A folding quadcopter carries one of its four motors on this arm, which the owner swings back by hand. One per craft, 100,000 a year.

Datum: fold axis at x = y = 0, eye's underside z = 0, arm along +x, folding toward +y; mm.
- Turns on a post 5.8 in diameter, between a floor at z = 0 and a lid at 7.4; headroom stays 7.4 out to x = 12. An O-ring 6 x 1 needs a 0.8 gap below the lid.
- Stops: a wall at y = −13.7 when open; the body's flank, 6.2 from the axis, after 116°.
- Motor axis (79.5, −8.4), base at z = 6.8: diameter 14, three M1.6 holes on a 10 circle, a notch 2 wide at 60°. The bell is 18.5. Its plug needs an opening of 3.2 x 10.4.
- Three 0.9 leads run to the body through a notch in its flank, 5 wide and centred on (−3.2, −8.1) with the arm open.
- A cover, solvent-cemented along its lips, closes the underside, with 1.4 x 5 screws at (25, −8.4) and (81.9, −1.9), heads at z = 1.3. Its detent tongue, which holds the arm at either end of the fold, bends against the arm at x = 14.5, z = 2.1.
- Loads through the cover's foot at (83.9, −13.2, −38.6): 12 N up or 10 N sideways.
- Mark it for clockwise blades.

Landing bends the arm by 12 N x 85 mm = 1.0 N·m at the eye, where the lid allows little height. The root therefore fills 7.2 of the 7.4 mm, and its walls thicken toward the eye. Past x = 13 the top steps up, and the beam becomes 10.6 mm wide and 11 mm deep, falling to 9.2 at its outer edge.

It is moulded in ABS as a channel open below, with a 1.0 mm top and 1.1 mm side walls over the outer length. The leads drop in from beneath, and the cover, cemented along its lips, then closes the section against twist.

The bore tapers for draft alongside the post and keeps about 0.23 mm of play. A recess of 8.4 mm in the eye's top holds the O-ring.

The pod is 22 mm across, with a 1.1 mm floor under the motor. Three lugs centre the base with 0.08 mm of play a side, and a key in the notch turns its holes into line. A slot passes the plug. One sunk tick on the beam marks the clockwise side.

The part in build123d (millimetres):

```python
"""Front left arm."""

from functools import cache
from math import cos, radians, sin, tan
from build123d import *

WALL, THIN, DRAFT, BORE_DRAFT, SHUT_DRAFT = 1.1, 1.0, 1.0, 0.6, 3.0  # walls and drafts
GROOVE_W, GROOVE_DEEP = 0.5, 0.2
RIB = 1.4
PILOT_D = 1.1
PILOT_DEEP = 4.6
BOSS_D = 3.0
WEB = 1.0
HEAD_SUNK = 1.3
LEAD_IN = 0.3
ARM_LEN, BEAM_Y, BEAM_W, BEAM_HIGH, BEAM_LOW = 79.5, -8.4, 10.6, 11, 9.2
BEAM_IN, BEAM_OUT = BEAM_Y + BEAM_W / 2, BEAM_Y - BEAM_W / 2
EYE_R = 6
EYE_H = 7.2
END_PLAY = 0.2
REAR_DROP = 2.2
EYE_BORE = 6.05
HUB_D = 7.9
ROOT_ROOF = 1.8
ORING_GAP = 0.8
GLAND_D = 8.4
ROOT = [(2, BEAM_OUT, 4), (14.5, BEAM_IN, 6), (7, EYE_R, 2), (-11.5, EYE_R, EYE_R)]  # heel, crook, stop corner, eye
FRONT_STEP, REAR_STEP, RAMP, UNDER_STEP, LEDGE_LEN, LEDGE_Z = 14.9, 18, 1.8, (17.5, 20.5), 14, 7.6
POD_D, POD_H, POD_FLOOR, POD_BLEND, POD_EDGE = 22, 10, 6.8, 6, 0.4
PLUG_HOLE = (6.3, 3.2, 10.4)
SEAT_DEGS, SEAT_PLAY, SEAT_H, KEY_DEG, KEY_SIZE = (-120, 0, 120), 0.08, 1.4, 60, (1, 2)  # lugs that centre a motor's base, and the key in its notch: depth, width
LEAD_GAP = [(0, 0), (-6.4, 6.4), (-12, 0), (-5.1, -12.1), (1.5, -7.6)]  # faces the body's notch over the whole fold
BEAM_SCREW_X = 25
POD_SCREW_R = 6.9
POD_SCREW_DEG = 70
LIP_H = 2.1
CHANNEL = [(-3.8, -3), (2.4, BEAM_OUT + 1.5, 2.5), (28, BEAM_OUT + 1.5), (36, BEAM_OUT + WALL), (ARM_LEN, BEAM_OUT + WALL), (ARM_LEN, BEAM_IN - WALL),
           (36, BEAM_IN - WALL), (22, -5.4), (14.5, -5.4), (1.5, -3)]  # the hollow in an arm; the walls thicken toward the eye
ROOT_POCKET = [(5.2, -1.3, 0.5), (11.6, -2.5, 0.6), (6.1, 4.4, 0.8), (2.6, 4.4, 0.4), (4.9, 1.6, 3)]  # cores out the crook
BULKHEAD_Y = -10.3
FULCRUM_X = 14.5
MARK_X = 60
MARK_LEN = 2.6
MARK_PITCH = 1.2
STEP_DOT = (12.8, -6, 1.2)  # a dimple on each rear arm's root: x, y, diameter
BASE_D = 14
MOTOR_PCD = 10
MOTOR_SCREW_D = 1.6
BEARING_D = 4


def outline(corners, inset=0.0):
    """A flat face through corners (x, y, radius), drawn in by inset."""
    spots = [Vector(c[0], c[1]) for c in corners]
    radii = [c[2] if len(c) > 2 else 0 for c in corners]
    if sum(a.cross(b).Z for a, b in zip(spots, spots[1:] + spots[:1])) < 0:
        spots, radii = spots[::-1], radii[::-1]
    bends = []
    for before, spot, after, r in zip(spots[-1:] + spots, spots, spots[1:] + spots[:1], radii):
        u, v = (spot - before).normalized(), (after - spot).normalized()
        turn, half = 1 if u.cross(v).Z > 0 else -1, radians(u.get_angle(v)) / 2
        inward = Vector(-u.Y - v.Y, u.X + v.X).normalized()
        spot += inward * (inset / cos(half))
        r = r and max(r - turn * inset, 0.3)
        bends.append((spot - u * (r * tan(half)), spot + inward * (turn * r * (1 / cos(half) - 1)), spot + v * (r * tan(half)), r))
    edges = []
    for (start, middle, end, r), following in zip(bends, bends[1:] + bends[:1]):
        edges += [Edge.make_three_point_arc(start, middle, end)] if r else []
        edges.append(Edge.make_line(end, following[0]))
    return Face(Wire(edges))


def oblong(x, y, wide, long, r=0.0):
    return [(x + i * wide / 2, y + j * long / 2, r) for i, j in ((1, -1), (1, 1), (-1, 1), (-1, -1))]


def polar(r, degrees, x=0.0, y=0.0):
    return x + r * cos(radians(degrees)), y + r * sin(radians(degrees))


def prism(corners, z0, z1, draft=DRAFT, inset=0.0):
    """A drafted block: its outline stands at z0, and it narrows toward z1."""
    with BuildPart() as block:
        with BuildSketch():
            add(outline(corners, inset))
        extrude(amount=abs(z1 - z0), taper=draft)
    return (block.solid() if z1 > z0 else block.solid().mirror(Plane.XY)).moved(Pos(0, 0, z0))


def peg(x, y, d, z0, z1, draft=BORE_DRAFT):
    """A round pin or bore: d at z0, narrowing toward z1."""
    plane, high = Plane((x, y, z0), z_dir=(0, 0, z1 - z0)), abs(z1 - z0)
    return Solid.make_cone(d / 2, d / 2 - high * tan(radians(draft)), high, plane) if draft else Solid.make_cylinder(d / 2, high, plane)


def along_y(corners, y0, y1, draft=0.0, inset=0.0):
    """A block from an outline in (x, z), from y0 to y1."""
    return prism(corners, -y0, -y1, draft, inset).moved(Rot(90, 0, 0))


def cut(*tools):
    add(list(tools), mode=Mode.SUBTRACT)


def boss(x, y, face, root, d=BOSS_D):
    return peg(x, y, d + 2 * abs(root - face) * tan(radians(BORE_DRAFT)), root, face)


def pilot(x, y, face, way=1):
    return peg(x, y, PILOT_D, face - way * 0.1, face + way * PILOT_DEEP, 0)


def arm_plan(inset=0.0):
    """Eye, crook, beam and pod, seen from above."""
    with BuildSketch() as sketch:
        add(outline([ROOT[0], (ARM_LEN, BEAM_OUT), (ARM_LEN, BEAM_IN), *ROOT[1:]], inset))
        with Locations((ARM_LEN, BEAM_Y)):
            Circle(POD_D / 2 - inset)
        fillet([v for v in sketch.vertices() if ARM_LEN - POD_D / 2 < v.X < ARM_LEN - 4], POD_BLEND + inset)
    return sketch.sketch.face()


def arm_profile(rear):
    """The top of the root, the step, the beam and the ledge beside the pod, seen from the side."""
    drop, step = rear * REAR_DROP, REAR_STEP if rear else FRONT_STEP
    ledge, peak = ARM_LEN - LEDGE_LEN, BEAM_HIGH - drop + 0.3
    return [(-20, -10), (ARM_LEN + 20, -10), (ARM_LEN + 20, LEDGE_Z - drop), (ledge, LEDGE_Z - drop), (ledge - RAMP, peak), (step, peak), (step - RAMP, EYE_H), (-20, EYE_H)]


def under_step(rear, lift=0.0):
    """What lies below an arm's underside, which steps up to the eye on the rear arms."""
    low = -rear * REAR_DROP + lift
    return along_y([(-30, -60), (ARM_LEN + 30, -60), (ARM_LEN + 30, low), *([(UNDER_STEP[1] + lift / 3, low), (UNDER_STEP[0] + lift / 3, lift)] * rear), (-30, lift)], -40, 40)


@cache
def arm_body(rear, inset, plan=arm_plan):
    """An arm's outer form, or with channel_plan the room in it; inset lowers its top."""
    drop = rear * REAR_DROP
    ridge = Plane((0, BEAM_IN, BEAM_HIGH - drop), z_dir=(0, BEAM_LOW - BEAM_HIGH, BEAM_W))
    with BuildPart() as part:
        extrude(plan(inset * (plan is arm_plan) - (drop + 1) * tan(radians(BORE_DRAFT))).moved(Pos(0, 0, -drop - 1)), BEAM_HIGH + 2, taper=BORE_DRAFT)
        add(along_y(arm_profile(rear), -30, 30, inset=inset), mode=Mode.INTERSECT)
        cut(prism(oblong(ARM_LEN / 2 + 8, BEAM_Y, ARM_LEN - 12, 30), 0, 20, 0).split(ridge.offset(-inset)))
    return part.part


def pod_bore(drop):
    return peg(ARM_LEN, BEAM_Y, POD_D - 2 * THIN - 0.2, POD_H - drop + 0.1, POD_FLOOR - drop)


def cover_screws():
    return [(BEAM_SCREW_X, BEAM_Y), polar(POD_SCREW_R, POD_SCREW_DEG, ARM_LEN, BEAM_Y)]


def motor_screws(x=ARM_LEN, y=BEAM_Y):
    return [polar(MOTOR_PCD / 2, a, x, y) for a in (0, 120, 240)]


def lead_gap():
    return prism(LEAD_GAP, -1, EYE_H - ROOT_ROOF, SHUT_DRAFT, -0.2)


def gland_floor():
    return EYE_H + END_PLAY - ORING_GAP


def channel_plan(inset=0.0):
    """The hollow in beam and pod, seen from above."""
    with BuildSketch() as sketch:
        add(outline(CHANNEL, inset))
        with Locations((ARM_LEN, BEAM_Y)):
            Circle(POD_D / 2 - THIN - inset)
        fillet([v for v in sketch.vertices() if ARM_LEN - POD_D / 2 < v.X < ARM_LEN - 4], POD_BLEND + THIN + inset)
    return sketch.sketch.face()


def motor_seat(floor):
    """Three lugs with a lead-in centre the motor's base, and a key in its notch turns the screw holes to theirs."""
    bore, reach = BASE_D + 2 * SEAT_PLAY, POD_D / 2 - THIN / 2
    with BuildPart() as part:
        add([prism(oblong(reach - 2, 0, 4, RIB), floor - 0.1, floor + SEAT_H).moved(Rot(0, 0, a)) for a in SEAT_DEGS])
        cut(peg(0, 0, bore, floor - 1, floor + 2, 0), peg(0, 0, bore + 4 * LEAD_IN, floor + SEAT_H + LEAD_IN / 3, floor + SEAT_H - 2 * LEAD_IN, 45))
        tip = BASE_D / 2 - KEY_SIZE[0] + 0.25
        add(prism(oblong((tip + reach) / 2, 0, reach - tip, KEY_SIZE[1] - 0.2, 0.4), floor - 0.1, floor + SEAT_H - 0.4, SHUT_DRAFT).moved(Rot(0, 0, KEY_DEG)))
    return part.part.moved(Pos(ARM_LEN, BEAM_Y))


@cache
def arm(rear):
    drop = rear * REAR_DROP
    floor = POD_FLOOR - drop
    with BuildPart() as room:
        add(arm_body(rear, THIN, channel_plan))
        cut(peg(ARM_LEN, BEAM_Y, POD_D - 0.6, floor - WALL, 20, 0))
        cut(prism(oblong((REAR_STEP if rear else FRONT_STEP) - 13.5, 0, 30, 40), BEAM_HIGH, EYE_H - ROOT_ROOF, BORE_DRAFT))
        add(lead_gap())
        cut(peg(0, 0, HUB_D + 0.2, EYE_H + 1, -1))
        cut(prism(oblong(FULCRUM_X + RIB / 2, BULKHEAD_Y + 5, RIB + 0.2, 10), BEAM_HIGH, LIP_H, BORE_DRAFT))  # a bulkhead, and the fulcrum of the detent's tongue
        cut(*[boss(x, y, HEAD_SUNK + WEB - drop, BEAM_HIGH) for x, y in cover_screws()])
    with BuildPart() as rim:
        add(peg(ARM_LEN, BEAM_Y, POD_D - 2 * (LEDGE_Z - 0.5 - drop) * tan(radians(BORE_DRAFT)), LEDGE_Z - 0.5 - drop, POD_H - drop))
        fillet(rim.faces().sort_by(Axis.Z)[-1].edges(), POD_EDGE)
    with BuildPart() as part:
        add([arm_body(rear, 0), rim.part])
        cut(room.part, pod_bore(drop), under_step(rear), prism(ROOT_POCKET, -0.1, EYE_H - ROOT_ROOF))
        add(motor_seat(floor))
        cut(peg(0, 0, EYE_BORE, 0, EYE_H), peg(0, 0, EYE_BORE + 2 * LEAD_IN, 0, 2 * LEAD_IN, 45), peg(0, 0, GLAND_D, gland_floor(), EYE_H + 1, 0))
        cut(*[pilot(x, y, HEAD_SUNK + WEB - drop) for x, y in cover_screws()])
        cut(*[peg(x, y, MOTOR_SCREW_D + 0.2, floor - 2, floor + 1, 0) for x, y in motor_screws()], peg(ARM_LEN, BEAM_Y, BEARING_D, floor - 2, floor + 1, 0))
        cut(prism(oblong(ARM_LEN - PLUG_HOLE[0], BEAM_Y, *PLUG_HOLE[1:], 0.5), floor - 2, floor + 1, 0))  # passes the motor's plug
        if rear:
            cut(peg(*STEP_DOT, EYE_H, EYE_H - GROOVE_DEEP, 30))
    return part.part


def hand_marks(hand, x, y):
    """Upright tools for the ticks that match a blade to its arm."""
    return [prism(oblong(x, y + k * MARK_PITCH, MARK_LEN, GROOVE_W), -5, 15, 0) for k in ((0,) if hand > 0 else (-0.5, 0.5))]


def handed(shape, hand):
    with BuildPart() as part:
        add(shape if hand > 0 else shape.mirror(Plane.XZ))
    return part.part


rear = False
hand = 1

with BuildPart() as ticks:
    add(hand_marks(hand, MARK_X, BEAM_Y))
    cut(arm_body(rear, GROOVE_DEEP), under_step(rear, 1))
with BuildPart() as part:
    add(arm(rear))
    cut(ticks.part)

result = handed(part.part, hand)
```
